- Holds one powered joint of a tabletop walking robot from both sides and ties it to the next frame piece. Used on left and right legs; 800 a year.
- Datum: middle of the joint axis, x along it, z towards the frame piece.
- Drive disc at one end, +x or -x by leg: face 29 mm out, pilot 7.95 mm diameter and 1.5 mm high, M3 threads on a 20 mm circle.
- Opposite end: 8 mm bearing, inserted from outside; its flange stops 31.5 mm out.
- Frame piece: flat at z = 42. M3 screws, driven from its side only, at x ±16, y ±9; at one place also at x 0, y ±9. Alignment holes, 3.2 mm, at x ±16, y 0. Twist 0.5° at most.
- The driven body turns ±90° and sweeps a 30 mm radius towards z.
- Below the axis, stay within 42 mm of it: another fork turns there.
- Loads: 1.67 N m at the disc, 17 N at the bearing. Indoors.

The joint needs support at both ends, so the piece is a U, laser-cut and bent from 2 mm aluminium: 62 mm over the arms, 58 mm inside. Both arms have the same 8 mm reamed bore, which takes either the disc's pilot or the bearing. One piece therefore serves both legs.

Screws on the 20 mm circle carry 1.67 / 0.020 = 84 N each, or 14 MPa on 3 x 2 mm of sheet. A further pair of 3.4 mm holes lies 20 mm either side of the axis.

The web's inner face is 40 mm from the axis, clear of the 30 mm sweep. The arms are 38 mm wide and end 32 mm below the axis, so their corners stay within 37 mm.

Six seats for clinch nuts let the screws be driven from the frame side. Two 2.98 mm seats, reamed after bending, hold 3 mm dowels. In 3.2 mm holes 32 mm apart these allow 0.2 / 32 = 0.4° of twist.

The model, in CadQuery:

```python
"""Leg bracket."""

import cadquery as cq

T = 2  # aluminium sheet
BEND_R = 2  # inside
CORNER_R = 1.5
M3_CLEAR = 3.4
CLINCH_HOLE = 4.2  # seat of an M3 self-clinching nut
CHAMFER = 0.3
DOWEL_D = 3
DOWEL_PRESS = 2.98
SIDES = (-1, 1)
DISC_CIRCLE = 20
LEG_W = 62  # over both arms
ARM_W = 38
LEG_REACH, LEG_TIP = 42, 32  # axis to the back of the web, axis to the end of the arm
SPARE_PITCH = 40  # the outer holes of an arm's row
WEB_PITCH = (32, 18)  # screws through a web: along the axis, across it
WEB_HOLES = [(i * WEB_PITCH[0] / 2, k * WEB_PITCH[1] / 2) for i in SIDES for k in SIDES]
WEB_DOWELS = [(i * WEB_PITCH[0] / 2, 0) for i in SIDES]
BEARING_SEAT = 8  # reamed H7: the outer ring slides in by hand


def u_bracket(reach, tip, arm_holes, web_holes, dowels=()):
    """The axis is x and the web lies above it."""
    inside = (
        cq.Workplane("XY", origin=(0, 0, -tip))
        .box(LEG_W - 2 * T, ARM_W, tip + reach - T, centered=(True, True, False))
        .edges("|Y and >Z")
        .fillet(BEND_R)
    )
    bracket = (
        cq.Workplane("XY", origin=(0, 0, -tip))
        .box(LEG_W, ARM_W, tip + reach, centered=(True, True, False))
        .edges("|Y and >Z")
        .fillet(BEND_R + T)
        .cut(inside)
        .edges("|X and <Z")
        .fillet(CORNER_R)
    )
    bracket = bracket.cut(
        cq.Workplane("YZ").pushPoints(arm_holes).circle(M3_CLEAR / 2).extrude(LEG_W, both=True)
    )
    for plane, k in zip(("ZY", "YZ"), SIDES):
        bracket = bracket.copyWorkplane(cq.Workplane(plane, origin=(k * LEG_W / 2, 0, 0))).cskHole(
            BEARING_SEAT, BEARING_SEAT + 2 * CHAMFER, 90, depth=T
        )  # takes an F693ZZ bearing, or the disc's pilot
    web = cq.Workplane("XY", origin=(0, 0, reach))
    bracket = bracket.copyWorkplane(web).pushPoints(web_holes).hole(CLINCH_HOLE, T)
    if dowels:
        bracket = (
            bracket.copyWorkplane(web)
            .pushPoints(dowels)
            .cskHole(DOWEL_PRESS, DOWEL_D + 2 * CHAMFER, 90, depth=T)
        )
    return bracket


row = [(0, k * pitch / 2) for k in SIDES for pitch in (DISC_CIRCLE, SPARE_PITCH)]

result = u_bracket(LEG_REACH, LEG_TIP, row, WEB_HOLES + [(0, k * WEB_PITCH[1] / 2) for k in SIDES], WEB_DOWELS)
```
